Right half of a toy robot's lower gearbox tray, 200,000 a year. Datum: crank axis; y backward, z up, x outward from the seam.

- Two steel shafts, 1.5 mm, are held at (y, z) = (17.7, −2.2) and (9.4, 6.6), ending at x = 6 and 8. Their gears reach x = 1.8 and 4.8, with 19.8 mm wheels.
- Crank journal, 4.4 mm, at (0, 0). It comes in from below and pushes up with 25 N. Its disc turns at x = 16.5. Its gear, 18.8 mm across at x = 1.8 to 3.8, meshes with the one on the front shaft.
- Left half: a 2 mm peg at (−11.4, 5.6) reaches x = 4.
- Upper gearbox, on z = 14: a 3 mm wide hook at y = −7.8 catches 1.5 mm down, on a latch that is pressed inward to free it; the latch's rib has its inner face at x = 11.9, z 15 to 19.5. A lug fills y 1.5 to 7.5, x 11.9 to 12.9, 5 mm down. Its tail (y 14.3 to 29.6, underside z = 2.5) has a window in the back wall, lower edge z = 12.4, 4.2 mm to each side.
- Cover, on z = 0: sockets 2 × 3 mm, 2.8 mm deep, at x = 13.4, y = −9.5 and 8.5. A slot runs back from y = 10.5, 7.7 mm to each side.
- Children open and close it by hand.

Nearly every interface lies along x, so the half is an ABS moulding drawn across the body. One pull then forms shaft bosses, bearing and peg socket true to each other. Walls are 1.2 mm.

Each shaft boss ends 0.15 mm short of its gear and so limits the float. Its hole is six-sided with three flats 0.04 mm tight, and its floor stops the shaft.

The crank pushes upward, so the tray carries the upper half of the bearing, 4 mm long: 25 N on 4.4 × 4 mm is 1.4 MPa. The notch below it slants 42 degrees from upright, which lets the crank slide into mesh with the gear already in place.

The rear gear lies behind the main tray, so a narrow case hangs there from a sill with a gusset. A sprung hook rises from it and bites 0.8 mm over the edge of the tail's window, with a lip to lift it by. A window takes the side hook, and a stop behind it limits how far the latch is pressed in. Two tabs hold the cover.

CAD program (CadQuery, mm):

```python
"""Belly right. Drawn with x outward from the seam, then mirrored: the finished solid lies on -x."""

import math
import cadquery as cq

WALL, RIB, DRAFT = 1.2, 1.0, 1.0
SLIP, PLAY = 0.1, 0.2  # across: SLIP in close fits, PLAY in loose ones
GRIP = 0.05
SHAFT_GRIP = 0.04
LANDS = (30, 150, 270)  # directions of the three flats that grip in a six-sided socket
END_FLOAT, LEAD_IN, FAR = 0.15, 0.3, 45  # a cut that goes FAR goes right through
LARGE_EDGE, SMALL_EDGE = 2.2, 1.5  # radii of the shells' outer edges
LINE_DEPTH = 0.25
PEG_D, PEG_L, SOCKET_WALL, CORE_STEP = 2.0, 4.0, 1.0, 0.4
WAIST = 14.0  # up to the joint between the gearboxes
AXLE = (22.0, 8.5)
MODULE = 0.5
PINION_TEETH = 8
WHEEL_TEETH = 38
STEP_TEETH = 10
OUTPUT_TEETH = 36
STEP_W = 3.8
FIRST_BEARING = 248
FIRST_X = 2.0
SECOND_X = -1.0
SHAFT_D = 1.5
SHORT_L = 12.0
FIRST_SHAFT_X = 0.0
SECOND_SHAFT_X = -2.0
SHAFT_BOSS_D = 3.2
TAIL_BACK = 29.6
TAIL_BOTTOM = -11.5
FLOOR_X = 11.9
BUTTON = (-7.8, 4.0)
LATCH_W = 3.0
LATCH_CATCH = 1.5
LATCH_DROP = 3.8
BUTTON_TRAVEL = 0.75
BARB_LAND = 0.5
LUG_FROM = 1.5
LUG_TO = 7.5
GEAR_SLOT_X = 5.2
BELLY_X, BELLY_TOP_X, BELLY_FRONT, BELLY_BACK, BELLY_BOTTOM = 16.0, 14.2, -16.4, 14.0, -13.8
BELLY = [(-14, -6, 2.6), (BELLY_BACK, -6, 2.6), (BELLY_BACK, WAIST + 4, 2.6), (-14, WAIST + 4, 2.6)]
HIPS = [(BELLY_FRONT, -6, 2.8), (BELLY_BACK, -6, 2.8), (BELLY_BACK, 9.6, 4), (-14.6, 9.6, 2.8), (BELLY_FRONT, 5, 8)]
PAUNCH_X, PAUNCH = 10.0, [(-17.8, -6, 2.6), (-8, -6, 2.6), (-8, 13.2, 2.6), (-13, 13.2, 2.6), (-17.8, 8.2, 9)]
BELT_GAP, BELT_SLOPE, BELT_END, BUCKLE_X, BUCKLE_DROP = 2.0, (5.0, 7.5), -12.5, 3.6, 1.8
BELT = [  # (x, z)
    (-1, -FAR, 0), (-1, -BUCKLE_DROP, 0), (BUCKLE_X - 1, -BUCKLE_DROP, 0), (BUCKLE_X, 0, 0),
    (BELT_SLOPE[0], 0, 0), (BELT_SLOPE[1], BELT_GAP, 0), (FAR, BELT_GAP + 0.5, 0), (FAR, -FAR, 0),
]
RUMP_X, RUMP_TOP = 7.5, WAIST + TAIL_BOTTOM - 2 * PLAY
HOOK_X, HOOK_BITE, HOOK_RAMP, HOOK_LIP = 4.0, 0.8, 1.6, 1.4  # the latch behind the tail: a square catch, level with the side latches, and a lip to lift it by
HOOK_Y, HOOK_CATCH = TAIL_BACK + SLIP, WAIST - LATCH_CATCH
HOOK_NOSE = HOOK_CATCH + BARB_LAND + HOOK_RAMP
TAIL_HOOK = [
    (TAIL_BACK - WALL / 2, -2, 0), (HOOK_Y + WALL, RUMP_TOP - 1, 0), (HOOK_Y + WALL, HOOK_NOSE - 0.2, 0), (HOOK_Y + WALL + RIB, HOOK_NOSE + HOOK_LIP - 0.3, 0),
    (HOOK_Y + HOOK_LIP, HOOK_NOSE + HOOK_LIP + 0.3, 0), (HOOK_Y, HOOK_NOSE, 0), (TAIL_BACK - HOOK_BITE, HOOK_CATCH + BARB_LAND, 0), (TAIL_BACK - HOOK_BITE, HOOK_CATCH, 0),
    (HOOK_Y, HOOK_CATCH, 0), (HOOK_Y, RUMP_TOP, 0.4), (TAIL_BACK - WALL / 2, RUMP_TOP, 0),
]
RUMP = [(7, BELLY_BOTTOM, 2), (TAIL_BACK, BELLY_BOTTOM, 10), (TAIL_BACK, 6, 2), (7, 6, 2)]
SILL_Y, GUSSET_Y, GUSSET_DROP = 9.8, 10.8, (1.5, 7.0)  # the rump hangs from a sill by one gusset in each half
RUMP_KEPT = [
    (GUSSET_Y, WALL / 2, 0), (GUSSET_Y, -GUSSET_DROP[0], 0), (BELLY_BACK + PLAY, -GUSSET_DROP[1], 0), (BELLY_BACK + PLAY, -FAR, 0),
    (FAR, -FAR, 0), (FAR, RUMP_TOP, 0), (BELLY_BACK - WALL / 2, RUMP_TOP, 0), (BELLY_BACK - WALL / 2, WALL / 2, 0),
]
ROOF, TRAY_PEG, LUG_GUIDE_H = (-4.8, LUG_FROM - SLIP), (-11.4, 5.6), 3.0
LATCH_STOP = [(-4, WAIST - WALL / 2), (-4, WAIST + 0.8), (BUTTON[0] - 0.8, WAIST + BUTTON[1] + 0.4)]
TAB_YS, TAB_X, TAB_T, TAB_W, TAB_L = (-9.5, 8.5), 12.4, 2.0, 3.0, 2.8
SADDLE_X = 12.0
CRANK_WAY, CRANK_BEARING_D = 42, 4.55  # the crank shaft slides into mesh this far from upright; its notch at the wide end
JOURNAL_D = 4.4


def polar(radius, degrees, centre=(0, 0)):
    return (centre[0] + radius * math.cos(math.radians(degrees)), centre[1] + radius * math.sin(math.radians(degrees)))


def bearing(a, b):
    return math.degrees(math.atan2(b[1] - a[1], b[0] - a[0]))


def centres(teeth_a, teeth_b):
    return MODULE * (teeth_a + teeth_b) / 2


FIRST = polar(centres(PINION_TEETH, WHEEL_TEETH), FIRST_BEARING, AXLE)
TO_FIRST, TO_SECOND, BETWEEN = math.hypot(*FIRST), centres(STEP_TEETH, OUTPUT_TEETH), centres(STEP_TEETH, WHEEL_TEETH)
SECOND = polar(TO_SECOND, bearing((0, 0), FIRST) + math.degrees(math.acos((TO_FIRST**2 + TO_SECOND**2 - BETWEEN**2) / (2 * TO_FIRST * TO_SECOND))))


def outline(sketch, corners, inset=0.0):
    """A closed wire through corners (u, v, radius), moved inward by inset."""
    points = [cq.Vector(u, v) for u, v, _ in corners]
    sense = math.copysign(1, sum(a.cross(b).z for a, b in zip(points, points[1:] + points[:1])))
    turns = []
    for k, point in enumerate(points):
        come, go = (point - points[k - 1]).normalized(), (points[(k + 1) % len(points)] - point).normalized()
        half = math.acos(come.dot(go)) / 2
        point = point + cq.Vector(-(come + go).y, (come + go).x) * (sense * inset / (1 + come.dot(go)))
        radius = corners[k][2] and max(corners[k][2] - inset * math.copysign(1, sense * come.cross(go).z), 0.2)
        run = radius * math.tan(half)
        turns.append((point - come * run, point + (go - come).normalized() * (radius / math.cos(half) - radius), point + go * run, radius))
    sketch = sketch.moveTo(turns[0][0].x, turns[0][0].y)
    for k, (start, middle, end, radius) in enumerate(turns):
        if k:
            sketch = sketch.lineTo(start.x, start.y)
        if radius:
            sketch = sketch.threePointArc((middle.x, middle.y), (end.x, end.y))
    return sketch.close()


def oblong(y0, y1, z0, z1, radius=0):
    return [(y0, z0, radius), (y1, z0, radius), (y1, z1, radius), (y0, z1, radius)]


def stroke(points, width, radius=0):
    """The corners of a strip of that width along a run of points."""
    line = [cq.Vector(*p) for p in points]
    ways = [(b - a).normalized() for a, b in zip(line, line[1:])]
    across = [cq.Vector(-(a + b).y, (a + b).x) * (width / 2 / (1 + a.dot(b))) for a, b in zip(ways[:1] + ways, ways + ways[-1:])]
    return [(p.x, p.y, radius) for p in [p + n for p, n in zip(line, across)] + [p - n for p, n in zip(line, across)][::-1]]


def pad(corners, start, end, edge=0.0, inset=0.0, draft=DRAFT):
    """An outline (y, z, radius) drawn from start to end, narrowing by the draft, with its outer edge rounded."""
    lean = abs(end - start) * math.tan(math.radians(draft))
    near = outline(cq.Workplane("YZ", origin=(start, 0, 0)), corners, inset)
    if draft:
        far = outline(cq.Workplane("YZ", origin=(end, 0, 0)), corners, inset + lean)
        solid = cq.Workplane(obj=cq.Solid.makeLoft([near.val(), far.val()], True))
    else:
        solid = near.extrude(end - start)
    return solid.faces(">X").edges().fillet(edge) if edge else solid


def inside(corners, start, end, edge, wall):
    """The same pad, smaller all round by a wall."""
    return pad(corners, start, end - wall, max(edge - wall, 0.4) if wall else edge, wall)


def turned(centre, profile):
    """A profile of (radius, x) turned about the line along x through centre."""
    section = cq.Plane(origin=(0, *centre), xDir=(0, 1, 0), normal=(0, 0, -1))
    return cq.Workplane(section).polyline(profile).close().revolve(360, (0, 0, 0), (0, 1, 0))


def post(centre, d, start, end, draft=DRAFT / 2):
    """A round post or hole, d across at its end, and wider by the draft at its start."""
    root = d / 2 + abs(end - start) * math.tan(math.radians(draft))
    return turned(centre, [(0, start), (root, start), (d / 2, end), (0, end)])


def block(x0=-FAR, x1=FAR, y0=-FAR, y1=FAR, z0=-FAR, z1=FAR):
    """A box between the sides that are given; the others lie clear of any piece."""
    return cq.Workplane("XY", origin=(x0, y0, z0)).box(x1 - x0, y1 - y0, z1 - z0, centered=False)


def peg_seat(centre, d, mouth, floor, grip=GRIP):
    """For a round peg: a six-sided hole with round corners and a lead-in. Every other flat grips, and the wall springs between them."""
    hole = pad([(centre[0] + u, centre[1] + v, d / 4) for u, v, _ in regular(d + SLIP, 6, 30)], floor, mouth, draft=-DRAFT / 2)
    # Each land is a flat without draft that stands into the peg by half the grip
    for way in LANDS:
        land = stroke([polar(d / 2 - grip / 2 + depth, way, centre) for depth in (0, RIB)], d)
        hole = hole.cut(pad(land, floor, mouth, draft=0))
    inner = mouth + math.copysign(LEAD_IN + SLIP, floor - mouth)
    return hole.union(turned(centre, [(0, mouth), (d / 2 + LEAD_IN, mouth), (d / 2 - SLIP, inner), (0, inner)]))


def regular(across_flats, sides, first):
    """The corners of a regular polygon whose first flat faces that way."""
    return [(*polar(across_flats / 2 / math.cos(math.pi / sides), first + (360 * k + 180) / sides), 0) for k in range(sides)]


def across(corners, y0, y1):
    """An outline (x, z, radius) drawn along y."""
    return outline(cq.Workplane("XZ", origin=(0, y1, 0)), corners).extrude(y1 - y0)


def slot(a, b, width):
    """The corners of a round-ended slot between two centres."""
    way = bearing(a, b)
    return stroke([polar(-width / 2, way, a), polar(width / 2, way, b)], width, width / 2 - 0.05)


def peg_socket(centre, wall_x, mouth_x, d=PEG_D):
    """A hollow boss from a wall that takes a peg pushed in along +x."""
    seat = mouth_x + PEG_L + LEAD_IN
    boss = post(centre, d + SLIP + 2 * SOCKET_WALL, wall_x, mouth_x)
    return boss.cut(peg_seat(centre, d, mouth_x, seat)).cut(post(centre, d - CORE_STEP, seat, wall_x + 1))


def belly_body(wall=0.0):
    """Half of the lower gearbox's tray, drawn on past its open rims; with a wall, the room inside."""
    return (
        inside(BELLY, 0, BELLY_TOP_X, LARGE_EDGE, wall)
        .union(inside(HIPS, 0, BELLY_X, LARGE_EDGE, wall))
        .union(inside(PAUNCH, 0, PAUNCH_X, LARGE_EDGE, wall))
    )


def rump_body(wall=0.0):
    """The narrow case of the rear gear, drawn on past its open front and top."""
    return inside(RUMP, 0, RUMP_X, SMALL_EDGE, wall)


def shelf(x, z, slope, y0, y1):
    """A level wall whose underside passes through (x, z), rising outward by slope so that both mould halves draw from it."""
    inner, outer = (z + (end - x) * math.tan(math.radians(slope)) for end in (0, BELLY_X))
    sheet = across([(0, inner, 0), (BELLY_X, outer, 0), (BELLY_X, outer + WALL, 0), (0, inner + WALL, 0)], -FAR, FAR)
    return sheet.intersect(pad(oblong(y0, y1, -FAR, FAR), BELLY_X, 0, draft=DRAFT / 2))


wall_x = BELLY_X - WALL / 2
core = belly_body(WALL / 2)
tray = (
    belly_body()
    .cut(block(-1, LINE_DEPTH).cut(belly_body(LINE_DEPTH)))
    .cut(belly_body(WALL))
)

# Rims: flat on top; below, the belt gap to each side of the buckle
tray = (
    tray.cut(block(z0=WAIST))
    .cut(block(y0=BELLY_FRONT - 0.1, z1=0))
    .cut(across(BELT, -FAR, BELT_END))
)

# Rump on its sill, with the tail latch
tray = (
    tray.union(rump_body().intersect(pad(RUMP_KEPT, 0, FAR, draft=0)))
    .union(shelf(RUMP_X, 0, DRAFT / 2, SILL_Y, BELLY_BACK - WALL / 2).intersect(core))
    # The rump's room, and the slot where the shafts' gears reach into the tail
    .cut(rump_body(WALL))
    .cut(pad(oblong(BELLY_BACK - 2, BELLY_BACK + 1, 0, WAIST + 2), 0, GEAR_SLOT_X))
    .union(pad(TAIL_HOOK, 0, HOOK_X, draft=DRAFT / 2))
)

# Window for the side latch
window = oblong(BUTTON[0] - LATCH_W / 2 - PLAY, BUTTON[0] + LATCH_W / 2 + PLAY, WAIST - LATCH_DROP - PLAY, WAIST - LATCH_CATCH + SLIP)
tray = tray.cut(pad(window, BELLY_TOP_X + PLAY, FLOOR_X, draft=0))

# Roof tie and guide to each side of the chest's lug, the stop behind the latch pad, and the joining post
root = BELLY_TOP_X - WALL / 2
tray = (
    tray.union(shelf(root, WAIST - WALL, -DRAFT / 2, *ROOF).intersect(block(x1=root)))
    .union(pad(oblong(LUG_TO + SLIP, LUG_TO + SLIP + RIB, WAIST - LUG_GUIDE_H, WAIST), root, FLOOR_X, draft=0))
    .union(pad(stroke(LATCH_STOP, WALL), 0, FLOOR_X - BUTTON_TRAVEL, draft=DRAFT / 2))
    .union(peg_socket(TRAY_PEG, wall_x, 0))
)

# Bosses that grip the short shafts and limit their gears' float; the shafts stop in the right half
for centre, gear_x, shaft_x, root in ((FIRST, FIRST_X, FIRST_SHAFT_X, RUMP_X - WALL / 2), (SECOND, SECOND_X, SECOND_SHAFT_X, wall_x)):
    face = STEP_W - gear_x + END_FLOAT
    tray = tray.union(post(centre, SHAFT_BOSS_D, root, face))
    tray = tray.cut(peg_seat(centre, SHAFT_D, face, SHORT_L / 2 - shaft_x, grip=SHAFT_GRIP))
rib = oblong(SECOND[0], BELLY_BACK - WALL / 2, SECOND[1] - WALL / 2, SECOND[1] + WALL / 2)
tray = tray.union(pad(rib, wall_x, SHORT_L / 2 + 2, draft=DRAFT / 2).intersect(core))

# Upper half of the crank shaft's bearing, opened toward the way the shaft comes in
crank_notch = slot((0, 0), polar(-JOURNAL_D - RIB, 90 - CRANK_WAY), CRANK_BEARING_D)
tray = (
    tray.union(post((0, 0), JOURNAL_D + PLAY + 2 * WALL, wall_x, SADDLE_X).intersect(block(z0=0)))
    .cut(pad(crank_notch, BELLY_X + 1, SADDLE_X - 1, draft=DRAFT / 2))
)

# Tabs for the cover
for y in TAB_YS:
    tab = block(TAB_X, TAB_X + TAB_T, y - TAB_W / 2, y + TAB_W / 2, -TAB_L, 0).faces("<Z").edges().chamfer(LEAD_IN)
    tray = tray.union(block(TAB_X, wall_x, y - TAB_W / 2, y + TAB_W / 2, 0, WALL)).union(tab)

result = tray.mirror("YZ")
```
